Close the flat top of a mower's electrics box against rain; it is taken off for service and 600 are needed a year. The box is 350 mm wide outside. Measure from its front face and the top edges of its side walls. M5 threads in both side walls are 37 and 211 mm back, 10 below the edges. A separate panel continues the roof: its face starts 245 back, 1.5 above the edges, and falls rearward at 28°. From that start a level tab reaches 16 mm forward between the walls, and the lid lies on it. Foam tape, 8 wide and 2 thick, is stuck across the panel's face, 10 to 18 mm down the slope. The panel's side flanges start where its slope starts, on a line that runs down and forward, 14° from upright. A handset of about half a kilogram may be left on top.

Rain must run off over every edge, so the lid grips the box from outside. It is 1.5 mm DC01, laser-cut, with flanges 24 mm deep at the front and both sides. They stand 0.3 mm off the walls, room that the paint partly fills.

At the rear an 18 mm lip bends down at 28° and laps over the panel like a roof tile. It lies 1.5 mm above the panel's face, so the 2 mm tape is squeezed by a quarter and seals.

The ends of the side flanges are cut on the same slant as the panel's, with a small gap, so that the lid comes off on its own.

The four side holes are 6.5 mm for M5 screws, which takes up the scatter of the bends. With flanges on three sides and the lip on the fourth, the thin sheet is stiff enough for the handset.

CAD program (CadQuery, mm):

```python
"""Lid, as it sits on the mower: X = 0 is the box's middle, and Y runs rearward.

The box's front face is at Y = 183, the top edges of its side walls are at Z = 464.
"""

from math import cos, radians, sin, tan
import cadquery as cq

THIN = 1.5
WIDE_HOLE = 6.5
SLIP = 0.3
BOX_HALF = 175
BOX_FRONT = 183
BOX_KNEE = 428
BOX_TOP = 467
SLOPE = 28
LID_UNDER = BOX_TOP - THIN
LID_HALF = BOX_HALF + SLIP
LID_DEEP = 24
LID_SCREW_DOWN = 13
LID_SCREWS = [(y, BOX_TOP - LID_SCREW_DOWN) for y in (220, 394)]
LID_LIP = 18
SEAM_GAP = 1.5


def folded(sheet, along):
    """The sheet with its bends along one axis rounded, outside and inside."""
    sheet = sheet.edges(f"|{along} and >Z").fillet(2 * THIN)
    return sheet.edges(f"|{along}").filter(lambda e: abs(e.Center().z - LID_UNDER) < 0.01).fillet(THIN)


def lid_seam(z, gap):
    """Y of the mitre between the flanges of lid and panel."""
    return BOX_KNEE - (LID_UNDER - z) * tan(radians(SLOPE / 2)) + gap


front = BOX_FRONT - SLIP - THIN
x, low, bend = LID_HALF + THIN, BOX_TOP - LID_DEEP, BOX_TOP - 2 * THIN

# Top with its side flanges
top = folded(
    cq.Workplane("XZ", origin=(0, BOX_KNEE - 1, 0))
    .polyline([
        (-x, low), (-x, BOX_TOP), (x, BOX_TOP), (x, low),
        (LID_HALF, low), (LID_HALF, LID_UNDER), (-LID_HALF, LID_UNDER), (-LID_HALF, low),
    ])
    .close()
    .extrude(BOX_KNEE - 1 - front - 2 * THIN),
    "Y",
)

# Top with its front flange and the sloping lip at the rear
slope = radians(SLOPE)
knee = BOX_KNEE + SEAM_GAP / sin(slope)
half_bend = THIN / 2 * tan(slope / 2)
tip_y = knee + half_bend + LID_LIP * cos(slope)
tip_z = BOX_TOP - THIN / 2 - LID_LIP * sin(slope)
out_y, out_z = THIN / 2 * sin(slope), THIN / 2 * cos(slope)
lengthwise = folded(
    cq.Workplane("YZ")
    .polyline([
        (front, low), (front, BOX_TOP), (knee + 2 * half_bend, BOX_TOP), (tip_y + out_y, tip_z + out_z),
        (tip_y - out_y, tip_z - out_z), (knee, LID_UNDER), (front + THIN, LID_UNDER), (front + THIN, low),
    ])
    .close()
    .extrude(LID_HALF - THIN, both=True),
    "X",
)

# The front flange reaches almost to the side flanges
front_flange = (
    cq.Workplane("XY")
    .box(2 * (LID_HALF - 0.3), THIN, bend - low, centered=(True, False, False))
    .translate((0, front, low))
)
part = top.union(lengthwise).union(front_flange)

# The side flanges run on to the front
for start in (-LID_HALF - THIN, LID_HALF):
    part = part.union(
        cq.Workplane("XY")
        .box(THIN, BOX_KNEE - 1 - front, bend - low, centered=False)
        .translate((start, front, low))
    )

# Mitre at the rear of the side flanges
mitre = (
    cq.Workplane("YZ")
    .polyline([(BOX_KNEE - 1, bend), (lid_seam(low, -0.6), low), (BOX_KNEE, low), (BOX_KNEE, bend)])
    .close()
    .extrude(2 * BOX_HALF, both=True)
)
screws = cq.Workplane("YZ").pushPoints(LID_SCREWS).circle(WIDE_HOLE / 2).extrude(2 * BOX_HALF, both=True)

result = part.cut(mitre).cut(screws)
```
